A strong extension spring snaps the catch of a circuit breaker into place at every closing, and its fixed end has to be held well out from the nearest frame wall. From that wall's face the spring's middle plane is 40.5 mm away; the spring pulls with 105 N, square to the post, and ends in a round loop of 2 mm wire with a 9 mm bore, which is hung on from the free end. The wall is 4 mm thick and has a 5.5 mm hole, through which an M5 screw reaches 6.8 mm past the wall's face. The post works indoors for 10,000 operations, and 1,500 are needed a year.

The spring pulls 40.5 mm out from the wall, so bending sets the diameters. I turn the post from free-cutting steel bar, thick where the lever is long and thin only where the loop has to pass, and zinc plate it.

The pillar is 10 mm thick. At the foot, round the M5 thread, 105 N x 40.5 mm / 92 mm³ makes 46 MPa. A 5 mm post would have 347 MPa there, even without a thread in it. From 6 mm before the spring's plane it is 5 mm thick, and sees 105 x 6 / 12.3 = 51 MPa there.

The loop slips over the 5 mm end into a groove 3 mm in diameter and 2.4 mm wide, just wider than the wire, and a lip holds it there.

The 10 mm foot, which bears out to a radius of 4.7 mm, also keeps the post upright: it would tip only if the screw clamped with less than 4,250 / 4.7 = 904 N. Its thread is 12 mm deep, so the screw cannot bottom.

The part in build123d (millimetres):

```python
"""Long post. A pillar on the frame wall (the second partition), whose face lies at z = -40.5; the catch spring's loop lies in the groove at z = 0."""

import math
from build123d import *

Z = (0, 0, 1)
CUT = Mode.SUBTRACT
COARSE, TAP_RUN_OUT = {3: 0.5, 4: 0.7, 5: 0.8, 6: 1, 8: 1.25, 10: 1.5, 12: 1.75, 16: 2}, 2  # pitches; the core hole runs so many past a blind thread
PARTITION_X = (-183, -51, 45, 177)  # left faces
CATCH_X = -111.5
POST_NECK = 3
POST_REACH = 20
CATCH_SPRING_X = CATCH_X + POST_REACH
CATCH_POST_D = 5
PILLAR_D = 10


def aim(at, way, x_dir=None):
    """The place of a round piece: its Z runs along way."""
    return Location(Plane(at, x_dir=x_dir, z_dir=way))


def outline(*corners):
    """A face through corners (x, y) or (x, y, radius)."""
    points, ends, edges = [Vector(*c[:2]) for c in corners], [], []
    for k, corner in enumerate(corners):
        here = points[k]
        if len(corner) < 3 or not corner[2]:
            ends.append((here, None, here))
            continue
        back, on = (points[k - 1] - here).normalized(), (points[(k + 1) % len(points)] - here).normalized()
        half = math.radians(back.get_angle(on)) / 2
        run = corner[2] / math.tan(half)
        ends.append((here + back * run, here + (back + on).normalized() * corner[2] * (1 / math.sin(half) - 1), here + on * run))
    for k, (first, middle, last) in enumerate(ends):
        if (first - ends[k - 1][2]).length > 1e-6:
            edges.append(Edge.make_line(ends[k - 1][2], first))
        if middle is not None:
            edges.append(Edge.make_three_point_arc(first, middle, last))
    face = Face(Wire(edges))
    return face if face.normal_at().Z > 0 else -face


def half_section(*corners):
    """The half section (r, z) of a round piece."""
    return Plane.XZ * outline(*corners)


def stepped(start, *steps, edge=0.5):
    """The half section of a shaft from z = start through steps (diameter, to z), with its ends broken."""
    corners, z = [], start
    for d, to in steps:
        corners += [(d / 2, z), (d / 2, to)]
        z = to
    if edge:
        (r0, _), (r1, _) = corners[0], corners[-1]
        corners = [(r0 - edge, start), (r0, start + edge), *corners[1:-1], (r1, z - edge), (r1 - edge, z)]
    return half_section((0, start), *corners, (0, z))


def blind_hole(*steps):
    """The room of a hole along z through steps (diameter, to depth), with the drill's point."""
    corners = [c for (d, to), (_, start) in zip(steps, [(0, 0), *steps]) for c in ((d / 2, start), (d / 2, to))]
    return Solid.revolve(half_section((0, 0), *corners, (0, steps[-1][1] + 0.3 * steps[-1][0])), 360, Axis.Z)


def tap(d, depth, way, *points, fine=None):
    """Blind threads in the piece in hand."""
    pitch = fine or COARSE[d]
    add([aim(p, way) * blind_hole((d, depth), (d - pitch, depth + TAP_RUN_OUT * pitch)) for p in points], mode=CUT)


foot = CATCH_SPRING_X - PARTITION_X[1]
with BuildPart() as post:
    revolve(stepped(foot, (PILLAR_D, -6), (CATCH_POST_D, -1.2), (POST_NECK, 1.2), (CATCH_POST_D, 3), edge=0.3), Axis.Z)
    tap(5, 12, Z, (0, 0, foot))

result = post.part
```
